A coil spring presses a robot's drive wheel to the floor. This part keeps the spring in line and stops the arm when the wheel drops.

Heights are below the underside of the chassis plate:

- The plate is 3 mm thick; an M8 × 16 screw comes down through it.
- The spring, of 23 mm bore, stands between the plate and a seat 90 mm down.
- The seat is 8 mm thick with a 17 mm hole. It belongs to an arm that pivots 70 mm away and swings ±6.9°.
- A rubber sleeve of 20 mm outside diameter centres the spring. A rubber washer, 24 mm across and 6 mm thick, cushions the drop. Both are bored to grip this part.
- Nothing may hang lower than 126 mm.
- Pull when the robot is lifted: 600 N.
- Indoor dust and some damp; 600 a year.

This is a headed rod, turned from free-cutting steel and zinc plated. The 12 mm shank leaves 2.5 mm all round in the seat's hole, for the arm's tilt. It also leaves a 4 mm thick sleeve between rod and spring.

Its length adds up from the stack: 90 mm of spring, 8 mm of seat, 9.5 mm of free drop and 6 mm of washer make 113.5 mm. At 6.9° the washer's far edge, 82 mm from the pivot, meets a seat that has dropped 9.9 mm, so the rubber just takes up the end of the swing.

The head is 24 mm across, like the washer, and 4 mm thick. It ends 117.5 mm down. Were it round, like the shank, a spanner could not keep the rod from turning with the screw. So the head has two flats 21 mm apart; they still back the washer 2 mm beyond the seat's hole.

The top is tapped M8 for 17 mm, and the screw uses 13 mm of it. Round the thread 63 mm² of steel remain, so 600 N gives about 10 MPa of plain tension. The tilted seat pulls on the washer's far edge, though, up to 12 mm off the rod's axis. That bends the rod with 7.2 N m. The pull also leans 6.9° with the seat, so about 72 N of it pushes sideways, 107.5 mm below the plate, and bends the rod the same way with another 7.7 N m. Together they add about 110 MPa. The sum, 120 MPa, is still far below the 375 MPa or so at which cold-drawn free-cutting steel yields.

CAD program (CadQuery, mm):

```python
"""Spring guide, head down: z = 0 is the head's upper face, and the top, at z = 113.5, meets the plate's underside."""

import cadquery as cq

ARM_T = 8
SPRING_FITTED = 90
GUIDE_D = 12
GUIDE_HEAD = (24, 4)
GUIDE_FLATS = 21  # across the head, for the spanner that holds the rod against its screw
REBOUND_T = 6
SPRING_TRAVEL = 9.5
GUIDE_LONG = SPRING_FITTED + ARM_T + SPRING_TRAVEL + REBOUND_T

GUIDE_THREAD = 17

head, high = GUIDE_HEAD
rod = (
    cq.Workplane("XY")
    .circle(GUIDE_D / 2)
    .extrude(GUIDE_LONG)
    .faces(">Z")
    .edges()
    .chamfer(0.5)
)

result = (
    cq.Workplane("XY")
    .circle(head / 2)
    .extrude(-high)
    .intersect(cq.Workplane("XY").box(2 * head, GUIDE_FLATS, 4 * high))
    .union(rod)
    .faces(">Z")
    .workplane(origin=(0, 0, GUIDE_LONG))
    .cboreHole(6.8, 8, GUIDE_THREAD, depth=GUIDE_THREAD + 4)
)
```
